A robot arm stands on a low pedestal, and this part carries it from the floor plate to the pedestal's head. With z = 0 on the floor plate, its upper end is at z = 222 mm, where it meets an eight-sided cast head 280 mm across the flats, each main flat 166 mm wide. A 10 mm plate that takes the arm's bolts must be welded inside the upper end, flush with it. Floor anchors stand at (±140, ±140) mm and need room for a Ø24 washer and a socket. The arm can load the part with 350 N m of bending and 215 N m of twist, and its tool, about 950 mm out, should move by less than 0.02 mm from this part's bending. Low mass counts. Sixty are made a year, for workshops with splashed coolant.

An eight-sided tube follows the head 1 mm inside its outline, and its cut corners pass 157 mm from the centre. The anchors stand at 198 mm, so 29 mm is left beside each washer.

Stiffness comes from the width. Taken as a ring of 145 mm radius and 3 mm wall, the section has I = π × 145³ × 3 ≈ 29 million mm⁴. Under 350 N m the top tilts by 350,000 × 222 / (210,000 × 29,000,000) = 0.013 mrad, or 0.012 mm at the tool. The stress is about 2 MPa, so thicker sheet would only add to the 5 kg.

The column is one laser-cut S235 sheet, bent round eight corners of 50 mm outside radius, which 3 mm sheet takes easily. That leaves one seam, in the middle of the back, with a 0.4 mm gap for the weld. The seam is dressed flush before coating.

The part in build123d (millimetres):

```python
"""Column. One rolled sheet, welded at the back; the seam is dressed flush before it is coated."""

import math
from build123d import *

DECK = 300  # floor to mounting face
HEAD = 280
HEAD_FLAT = 166
HEAD_HEIGHT = 68
COLUMN_INSET, COLUMN_WALL, COLUMN_CORNER, COLUMN_SEAM = 1, 3, 50, 0.4
PLATE = 10
COLUMN_HEIGHT = DECK - HEAD_HEIGHT - PLATE


def tan(degrees):
    return math.tan(math.radians(degrees))


def octagon(inset, corner):
    """The pedestal's outline, set in from the head's."""
    half, flat = HEAD / 2 - inset, HEAD_FLAT / 2 - inset * tan(22.5)
    with BuildSketch() as outline:
        Polygon((half, -flat), (half, flat), (flat, half), (-flat, half), (-half, flat), (-half, -flat), (-flat, -half), (flat, -half), align=None)
        fillet(outline.vertices(), corner)
    return outline.sketch


with BuildPart() as part:
    extrude(octagon(COLUMN_INSET, COLUMN_CORNER), COLUMN_HEIGHT)
    extrude(octagon(COLUMN_INSET + COLUMN_WALL, COLUMN_CORNER - COLUMN_WALL), COLUMN_HEIGHT, mode=Mode.SUBTRACT)
    Box(COLUMN_SEAM, HEAD, COLUMN_HEIGHT, align=(Align.CENTER, Align.MIN, Align.MIN), mode=Mode.SUBTRACT)

result = part.part
```
